- 100,000 a year, for a circuit breaker's trip mechanism.
- The part holds down a spring-loaded cradle until a trip bar lets it go, then must be thrown back 16° by the cradle itself.
- Positions are (forward, up) from its pivot axis.
- Pivot: two 5 mm studs, projecting 1.7 mm inward from frame walls 40.6 mm apart.
- Cradle: hardened, 2 mm thick, in the centre plane. It pushes up at (3.6, 5) with up to 180 N.
- Trip bar: 4.4 mm thick, axis at (-4.4, 11). Two props on it, centred 13.2 mm either side of the middle and 3.6 mm wide at the root, reach forward to 3.6. Their tips stand 9.9 to 11.5 mm up and drop about 2 mm on a trip.
- Return spring: 2.9 mm bore, pushing forward from the bar, 14.6 mm right of centre and 15.1 mm up.
- Cover: 17.5 mm above the pivot, 19.1 mm over the spring.
- Greased.

The cradle pushes up 3.6 mm in front of the pivot, so it always tries to throw the latch back. The props prevent that, with 180 × 3.6 / 11 = 59 N between them before friction.

The latch is a U of 1.5 mm sheet: a web across the cradle and two legs on the studs.

- **Web.** Its lower edge, 5 mm above the pivot, holds the cradle.
- **Notches.** Two, 4.8 mm wide, rise from that edge to 10.5 mm above the pivot. The props bear just above them. When the bar turns, the props drop level with the notches and the web passes over them.
- **Strength.** Above a notch 5.1 mm of web remains. The cradle's push alone bends it with 90 × 8.6 / (1.5 × 5.1² / 6) = 119 MPa; the props add a twist, to be tested.
- **Legs.** They are cut away at the rear to clear the trip bar at 16°.
- **Spring seat.** A half-sheared peg, 2 mm across, centres the spring without another piece.

DC01 bends easily in the progressive die. A 0.2 mm case of 56 HRC then resists wear at the edge and props.

The model, in CadQuery:

```python
"""Latch. Forward is +Y and up is +Z; the pivot axis lies at Y -32.6, Z 59, not at the origin."""

from math import atan2, cos, degrees, hypot, radians, sin
import cadquery as cq

PITCH = 30
SIDES = (-1, 1)
SHEET = 1.5
BEND = 1
STUD_D = 5
PLAY = 0.15
YOKE_X = 20.1
LATCH = (-32.6, 59)
NOSE = (-29, 64)
TRIP_BAR = (-37, 70)
UNLATCH = 16
EYE_R = 4.3
LATCH_BACK, LATCH_TOP, PROPS = NOSE[0], 74.6, (11.4, 15)
LATCH_SPRING_X = 14.6
LATCH_SPRING_Z = 74.1
LATCH_REAR = -33.2
PEG_D = 2
PEG_H = 0.8


def turned(point, angle, about=(0, 0)):
    u, v = point[0] - about[0], point[1] - about[1]
    c, s = cos(radians(angle)), sin(radians(angle))
    return about[0] + u * c - v * s, about[1] + u * s + v * c


def strap(half, front, radius):
    """A block behind the front face, with its two front corners rounded."""
    return (
        cq.Workplane("XY", origin=(0, LATCH_REAR, NOSE[1]))
        .box(2 * half, front - LATCH_REAR, LATCH_TOP - NOSE[1], centered=(True, False, False))
        .edges("|Z and >Y")
        .fillet(radius)
    )


peg, bar = (LATCH_SPRING_X, LATCH_SPRING_Z), turned(TRIP_BAR, -UNLATCH, LATCH)
back = cq.Workplane("XZ", origin=(0, LATCH_BACK, 0))
front = cq.Workplane("XZ", origin=(0, LATCH_BACK + SHEET, 0))

# bent strip
body = strap(YOKE_X, LATCH_BACK + SHEET, BEND + SHEET).cut(strap(YOKE_X - SHEET, LATCH_BACK, BEND))

# spring tab
body = body.union(back.center(*peg).rect(4.8, 5.8).extrude(-SHEET).edges("|Y").fillet(1))

# eyes
for s in SIDES:
    side = cq.Workplane("YZ", origin=(s * YOKE_X, 0, 0))
    cheek = (
        side.moveTo((LATCH_REAR + LATCH_BACK - BEND) / 2, (LATCH[1] + NOSE[1]) / 2)
        .rect(LATCH_BACK - BEND - LATCH_REAR, NOSE[1] - LATCH[1])
        .extrude(-s * SHEET)
    )
    eye = side.moveTo(*LATCH).circle(EYE_R).extrude(-s * SHEET)
    body = body.union(cheek).union(eye)

# notches for the props
notch_top = TRIP_BAR[1] - 0.5
notches = (
    front.pushPoints([(s * sum(PROPS) / 2, (LATCH[1] + notch_top) / 2) for s in SIDES])
    .rect(PROPS[1] - PROPS[0] + 1.2, notch_top - LATCH[1])
    .extrude(2 * SHEET)
    .edges("|Y")
    .fillet(0.3)
)
body = body.cut(notches)

# stud holes
body = body.cut(cq.Workplane("YZ").moveTo(*LATCH).circle((STUD_D + PLAY) / 2).extrude(PITCH, both=True))

# trip bar clearance, open at the top
run, rise = 0.4, 8
body = body.cut(
    cq.Workplane("YZ")
    .moveTo(bar[0] + run / 2, bar[1] + rise / 2)
    .slot2D(hypot(run, rise) + 2 * 2.4, 2 * 2.4, degrees(atan2(rise, run)))
    .extrude(PITCH, both=True)
)

# half-sheared peg for the spring
body = body.union(back.moveTo(*peg).circle(PEG_D / 2).extrude(PEG_H))
body = body.cut(front.moveTo(*peg).circle(PEG_D / 2).extrude(PEG_H))

result = body
```
